Signals pass between two stacked circuit boards in a servo drive through one pin header, with no cable. Design the header, which sits on the underside of the upper board.

- The boards' facing surfaces are 12.0 mm apart, set by pillars.
- Mating socket on the lower board: 4.4 mm high, 2 x 12 holes at 1.27 mm pitch both ways, for 0.4 mm square pins. The holes end 1.0 mm above the lower board.
- Nothing may pass through the upper board; the pins are soldered to its surface in an oven at about 250 °C.
- Up to 1 A a contact.
- The pillars, not the connector, must carry the boards.
- 300 a year.

Height decides this part. The body's lower face is 7.4 mm from the upper board and the socket is 4.4 mm tall, together 11.8 mm. The remaining 0.2 mm leaves the load on the pillars.

The pins reach 10.5 mm down from the upper board. They enter the socket by 2.9 mm and stop 0.5 mm above the bottom of its holes. At the top each is bent outward into a foot that lies on the board's surface, so no holes are needed. Pins that ended flush with a flat body would offer only their 0.4 mm square ends, shut in between body and board, with no room for solder and no sight of the joint. The feet therefore reach 1 mm beyond the body's sides, which makes 5.2 mm over both rows. The body starts 0.6 mm below the board, 0.2 mm clear of the 0.4 mm thick feet, and is 6.8 mm tall, so that its lower face stays 7.4 mm from the board.

The body is moulded in LCP, which keeps its shape at soldering heat, so the 24 pins stay in line with their holes. It is 15.24 mm long, twelve pitches, and 3.2 mm wide. A standard bought header with such feet fits these needs; a mould for 300 a year would not pay.

CAD program (CadQuery, mm):

```python
"""Stack header."""

import cadquery as cq

BOARD_T = 1.6
SOLDER_TAIL = 1.2
STACK = (12, 1.27, 0.4, 3.2, 4.4, 7.4, 10.5)
FOOT_OUT, BODY_GAP = 1, 0.6  # the feet's reach beyond the body's sides, and the body's distance from the board
size = STACK
tails = False

columns, pitch, pin, wide, _, high, reach = size
foot = (wide - pitch) / 2 + FOOT_OUT  # from the pin's middle

body = (
    cq.Workplane("XY", origin=(0, 0, -BODY_GAP))
    .rect(columns * pitch, wide)
    .extrude(-(high - BODY_GAP))
)
pins = (
    cq.Workplane("XY", origin=(0, 0, -reach))
    .rarray(pitch, pitch, columns, 2)
    .rect(pin, pin)
    .extrude(reach + (BOARD_T + SOLDER_TAIL) * tails)
)
feet = (
    cq.Workplane("XY")
    .rarray(pitch, wide + 2 * FOOT_OUT - foot, columns, 2)
    .rect(pin, foot)
    .extrude(-pin)  # soldered to the board's surface
)
header = body.union(pins).union(feet)

result = header
```
